Wetted housing of a hand-set needle valve for ultrapure water, acids and bases at 10 to 80 °C. Sizes in mm: z from the panel, x along the tubes from the needle.

- Ports: opposite, z 16.5. Tube sleeves stop at x 23, bore 9.5, narrowing to 8.3 at the nose, x 44.1; sealing tongues, Ø12.1 to 15.3, reach 2.5 inward.
- Union nuts: M20 x 1.5, x 23 to 36. Gauge rings, x 19 to 23: bore 21.4, catches 1.2 thick, 20.1 apart.
- Diaphragm: lip Ø18.3, z 22.5 to 24; rim Ø23.4 on z 24.
- Needle: Ø3.85 under a 120° cone, Ø4 at z 18.3 when shut.
- Holding ring: Ø25.7, z 28 to 30.
- Bonnet at z 30, base posts at z 10, clamped by four M3 screws, 22 square.
- Base: floor z 5, cradles Ø15.8 round ports, ribs 6.5 wide, 23.8 apart across the tubes, to z 17.5.
- Loads: 10 bar; 760 N through needle or holding ring.
- Must drain. 10,000 a year.

Seat, seal bore and ports must all be clean and accurate in one piece. PFA stands these chemicals at 80 °C. At 10,000 a year I mould it, since milling from bar would waste costly resin. Moulding alone will not hold the lip's 0.1 mm interference, so recess and seat are bored afterwards and the orifice is reamed.

The 4 mm orifice clears the needle by 0.075 mm a side. Its seat stands on a hump over the inlet. To drain, the waterway must nowhere lie below the bore of the sleeve's nose, whose lower edge is at z 12.35. Ports of 9.5 mm, to match the sleeves at x 23, with the chamber's floor at z 12.1, would miss this: a puddle would cover the floor and stand 0.6 mm deep in the ports. So the ports are 8.3 mm at x 23, and the chamber's floor, at z 12.7, lies 0.2 mm above the outlet's lower edge and 0.35 mm above the nose's. The valve drains only if the sleeves have an 8.3 mm bore throughout as well, which I ask of their designer: with 9.5 mm at x 23, they would still hold liquid 0.6 mm deep.

The passage under the seat has a flat floor, which falls from z 13.1 below the needle to z 13 at the inlet port. Below z 12.9 the floor's corners would stand outside the port's bore, and the core could not be drawn. The passage's roof stays low, since it carries the seat: raised by 0.6 mm like the chamber's floor, it would thin from 1.9 to 1.3 mm at the orifice. A smaller round passage under the same roof would be narrower than the orifice. Between the ports, the 3.25 mm chamber wall sees 3.2 MPa at its bore at 10 bar (1 MPa x (11.75² + 8.5²) / (11.75² - 8.5²), as for a thick wall).

Screws pass through plain corner holes, because PFA threads would creep. Below z 22, two cored legs beside a round bowl avoid thick lumps.

At 760 N the 32 mm² seat sees 24 MPa and will deform; the holding ring's 81 mm² shoulder sees 9 MPa. Both need testing.

The part in CadQuery (millimetres):

```python
"""Body. With stock, the moulding before its recess and seat are bored."""

from math import radians, tan
import cadquery as cq

DRAFT = 0.6
PLAY = 0.3
SEAL_GRIP = 0.1
SLOPE = tan(radians(DRAFT))
SIDES = INLET, OUTLET = -1, 1
SCREW_HOLE = 3.4
SCREW_SQUARE = 22
POST_D = 6
POST_TOP = 10
BODY_W, BLOCK_Z, BODY_TOP = 28, 22, 30
BOWL_D, BOWL_Z, BOWL_R = 23.5, 7.8, 6.5
PORT_Z, PORT_D, COLLAR_D, COLLAR_X, COLLAR_RIM = 16.5, 15.2, 25, 16.2, 1.5
WATERWAY_D = 8.3  # at the sleeve; no wider than the sleeve's nose, so that the ports drain
PORT_THREAD = 20
PORT_END = 36
LAND_D = 20.8
SOCKET_D, SOCKET_X, LIP_D, TONGUE_L = 15.2, 23, 12.2, 2.5
SHOULDER_D, SHOULDER_Z, RECESS_D, LEDGE_Z, CHAMBER_D, SEAL_D, SEAL_L = 26, 28, 23.5, 24, 17, 18.2, 1.5
ORIFICE, ORIFICE_Z, SEAT_D, SEAT_ANGLE, HUMP_D = 4, 18.3, 7.5, 30, 9.5
INLET_D, INLET_Z, INLET_FLOOR, FLOOR_Z = 4.5, 14.3, 13, 12.7  # both floors drain into the ports
CORING_D, CORING_X, CORING_Y, CORING_TOP = 2.6, 11.4, 7.1, 21.5
SEAT_SLOPE = tan(radians(SEAT_ANGLE)) / 2  # rise for each mm of diameter
SEAT_Z, SEAL_Z = ORIFICE_Z + (SEAT_D - ORIFICE) * SEAT_SLOPE, LEDGE_Z - SEAL_L
GAUGE_X = 19
GAUGE_T = 4
CATCH_AF = 20.1
CATCH_T = 1.2
LAND_END = GAUGE_X + GAUGE_T


def port(side):
    """A workplane through the port axis, with Y pointing out of that port."""
    return cq.Workplane(cq.Plane(origin=(0, 0, PORT_Z), xDir=(0, 0, -side), normal=(0, -1, 0)))


def section(*points):
    """Half section of a round piece, from (diameter, height) or (diameter, height, corner radius)."""
    outline = [(d / 2, z) for d, z, *_ in points]
    sketch = cq.Sketch().polygon(outline + outline[:1])
    for d, z, radius in (point for point in points if len(point) == 3):
        corner = cq.selectors.NearestToPointSelector((d / 2, z, 0))
        sketch = sketch.vertices(corner).fillet(radius).reset()
    return sketch


def turned(workplane, *points):
    """A round piece about the Y axis of the workplane, from the points of its half section."""
    return workplane.placeSketch(section(*points)).revolve(360, (0, 0, 0), (0, 1, 0))


def screw_holes():
    """The four cored screw holes, which narrow from both ends to the height BLOCK_Z."""
    hole = turned(
        cq.Workplane("XZ"),
        (0, POST_TOP), (SCREW_HOLE + 2 * SLOPE * (BLOCK_Z - POST_TOP), POST_TOP), (SCREW_HOLE, BLOCK_Z),
        (SCREW_HOLE + 2 * SLOPE * (BODY_TOP - BLOCK_Z), BODY_TOP), (0, BODY_TOP),
    ).val()
    return (
        cq.Workplane("XY")
        .rarray(SCREW_SQUARE, SCREW_SQUARE, 2, 2)
        .eachpoint(lambda place: hole.moved(place))
    )


def port_bore(side):  # waterway, lip, sealing groove and socket
    groove = SOCKET_X - TONGUE_L - 0.3
    end = CHAMBER_D / 2 + 2 if side == INLET else HUMP_D / 2 + 0.5
    bore = turned(
        port(side),
        (0, end), (WATERWAY_D - 2 * SLOPE * (SOCKET_X - end), end), (WATERWAY_D, SOCKET_X),
        (LIP_D - 0.6, SOCKET_X), (LIP_D, SOCKET_X - 0.5), (LIP_D, groove), (SOCKET_D, groove),
        (SOCKET_D, SOCKET_X - 0.5), (SOCKET_D + SEAL_GRIP, SOCKET_X), (SOCKET_D + 0.4, PORT_END - 0.5),
        (SOCKET_D + 1, PORT_END), (0, PORT_END),
    )
    if side == INLET:  # runs on under the seat, over a flat floor that falls to the port
        passage = cq.Workplane(obj=cq.Solid.makeCone(
            INLET_D / 2 - 0.15, INLET_D / 2, end + INLET_D / 2,
            cq.Vector(-side * INLET_D / 2, 0, INLET_Z), cq.Vector(side, 0, 0),
        ))
        floor = cq.Plane(origin=(side * end, 0, INLET_FLOOR), xDir=(-side, 0, SLOPE), normal=(side * SLOPE, 0, 1))
        bore = bore.union(passage.cut(cq.Workplane(floor).rect(4 * end, 2 * INLET_D).extrude(-INLET_D)))
    return bore


stock = 0

land = GAUGE_X + CATCH_T + PLAY
if stock:
    recess = [(CHAMBER_D + 0.1, LEDGE_Z + stock), (RECESS_D - 2 * stock - 0.1, LEDGE_Z + stock),
              (RECESS_D - 2 * stock + 0.1, BODY_TOP)]
else:
    recess = [(SEAL_D, SEAL_Z - 0.3), (SEAL_D, LEDGE_Z - 0.3), (SEAL_D + 0.3, LEDGE_Z), (RECESS_D, LEDGE_Z),
              (RECESS_D, SHOULDER_Z), (SHOULDER_D, SHOULDER_Z), (SHOULDER_D, BODY_TOP)]

# block on two legs
draft = SLOPE * BODY_W / 2
gap = (
    cq.Workplane("XZ", origin=(0, BODY_W / 2, 0))  # narrows from the sides of the block to its middle
    .rect(SCREW_SQUARE - POST_D - 0.4 + 2 * draft, 2 * (BLOCK_Z + draft))
    .extrude(BODY_W / 2, taper=DRAFT)
    .mirror("XZ", union=True)
)
body = (
    cq.Workplane("XZ")
    .rect(BODY_W + 2 * draft, 2 * (BODY_TOP + 1))
    .extrude(BODY_W / 2, taper=DRAFT)
    .mirror("XZ", union=True)
    .cut(gap)
    .intersect(
        cq.Workplane("XY", origin=(0, 0, POST_TOP))
        .box(2 * BODY_W, 2 * BODY_W, BODY_TOP - POST_TOP, centered=(True, True, False))
    )
)
body = (
    body.edges("|Z")
    .filter(lambda edge: min(abs(edge.Center().x), abs(edge.Center().y)) > BODY_W / 2 - 1)
    .fillet(POST_D / 2)
)
body = body.union(turned(
    cq.Workplane("XZ"),
    (0, BOWL_Z), (BOWL_D, BOWL_Z + 0.2, BOWL_R), (BOWL_D, BODY_TOP), (0, BODY_TOP),
))
for side in SIDES:  # neck, collar, groove and land for the gauge ring, thread
    body = body.union(turned(
        port(side),
        (0, 0), (PORT_D, 0), (PORT_D, COLLAR_X, 0.5), (COLLAR_D - 4, COLLAR_X), (COLLAR_D, GAUGE_X - COLLAR_RIM),
        (COLLAR_D, GAUGE_X), (CATCH_AF - PLAY, GAUGE_X), (CATCH_AF - PLAY, land), (LAND_D, land),
        (LAND_D, LAND_END - 1), (PORT_THREAD, LAND_END),
        (PORT_THREAD, PORT_END - 0.8), (PORT_THREAD - 1.6, PORT_END), (0, PORT_END),
    ))
# Chamber, bore for the diaphragm's lip, ledge for its rim, shoulder for the holding ring
body = body.cut(turned(
    cq.Workplane("XZ"),
    (0, FLOOR_Z), (CHAMBER_D - 0.2, FLOOR_Z, 2), (CHAMBER_D, SEAL_Z - 0.7), *recess, (0, BODY_TOP),
))
# hump over the inlet
body = body.union(
    cq.Workplane("XY", origin=(-CHAMBER_D / 4, 0, FLOOR_Z))
    .slot2D(CHAMBER_D / 2 + HUMP_D, HUMP_D)
    .extrude(SEAT_Z - FLOOR_Z, taper=DRAFT)
)
for side in SIDES:
    body = body.cut(port_bore(side))
# orifice and conical seat
body = (
    body.copyWorkplane(cq.Workplane("XY", origin=(0, 0, SEAT_Z)))
    .pushPoints([(0, 0)])
    .cskHole(ORIFICE - 2 * stock, SEAT_D - 4 * stock, 180 - 2 * SEAT_ANGLE, SEAT_Z - INLET_Z)
)
body = body.cut(screw_holes())
# coring in the legs
body = body.cut(
    cq.Workplane("XY", origin=(0, 0, POST_TOP))
    .rarray(2 * CORING_X, 2 * CORING_Y, 2, 2)
    .circle(CORING_D / 2)
    .extrude(CORING_TOP - POST_TOP, taper=1.5)
)

result = body
```
